Inside a hollow sheet-aluminium lid, a block at each hinge has to hold the end of the hinge bolt, which has an M8 thread 13 mm long, and tie it to the lid's 2 mm rear wall, of aluminium 5052-H32. Measured from the bolt's axis, the wall's inner face lies 16 mm to the rear and the lid's floor 16 mm below, joined by a bend of 16 mm inside radius round the axis; above and in front there is plenty of room, and the wall can be reached from outside. A fixed lug carries the bolt just outside the block, its middle 6 mm from the block's side; the lug's slot, 12 mm wide, starts flush with that side and cuts floor, bend and wall up to 20 mm above the axis. A friction washer 20 mm across bears on the block's side with 225 N, the lid's gas spring pulls the worse block away from the wall with 160 N at the axis, in the middle of the lug, and 600 are needed a year.

The block joins a bolt to a thin wall, and the wall is the weak partner. I cut it from 15 mm aluminium plate by laser, then drill and tap it. Aluminium keeps the lid light, and 15 mm takes the whole 13 mm of bolt thread.

Its back lies flat on the wall from 2 to 60 mm above the axis. Two M5 screws enter there, 10 and 52 mm up. By its height alone, the pull at the axis would load the lower one with 160 x 52 / 42 = 198 N. But it acts in the lug, 21 mm from the block's inner edge, and the screws sit 7.5 mm from that edge, so together they carry up to 160 x 21 / 7.5 = 448 N, and the lower one may take nearly all of it. An M5 screw bears that easily. The wall bends with 160 x 21 = 3360 N mm at that edge: 87 MPa on average over the block's 58 mm, and more near the lower screw, against the 160 MPa at which the sheet may yield. If the lower 30 mm had to carry it all, they would see 168 MPa. The bend takes a share that I have not worked out, so it is still open whether the wall holds: a first lid must bear the 160 N at the lug without lasting set, and if it does not, the wall needs thicker sheet. The lower screw sits close to the bend, which stiffens the sheet on the inner side only, since the lug's slot cuts it on the other; the upper one keeps the block from turning.

Below the axis the back corner is cut off at a slant to stay clear of the bend, and the bottom ends 11 mm down, 5 mm above the floor. The block's edge stays at least 11 mm from the axis, so the 20 mm washer has a full seat. The front is tapered above the bolt, where less metal is needed.

The model, in build123d:

```python
"""Hinge block."""

from build123d import *

UP = (0, 0, 1)
RIGHT = (1, 0, 0)
REAR = (0, 1, 0)
LID_R = 18
PAN_T = 2
PIVOT_T = 15
PIVOT_SCREWS = (10, 52)  # above the hinge; the lower takes the gas spring's thrust close to the stiff roll


def at(point, way, across=None):
    return Plane(point, x_dir=across, z_dir=way).location


def holes(points, d, deep, way=UP):
    """Holes in the piece in hand, to that depth on both sides of each point."""
    with Locations(*[at(p, way) for p in points]):
        Cylinder(d / 2, 2 * deep, mode=Mode.SUBTRACT)


back = LID_R - PAN_T
with BuildPart() as block:
    with BuildSketch(Plane.YZ):
        Polygon((-12, -11), (8, -11), (back, 2), (back, 60), (-6, 60), (-12, 12), align=None)
    extrude(amount=PIVOT_T / 2, both=True)
    holes([(0, 0, 0)], 8, PIVOT_T, RIGHT)
    holes([(0, back, z) for z in PIVOT_SCREWS], 5, 15, REAR)

result = block.part
```
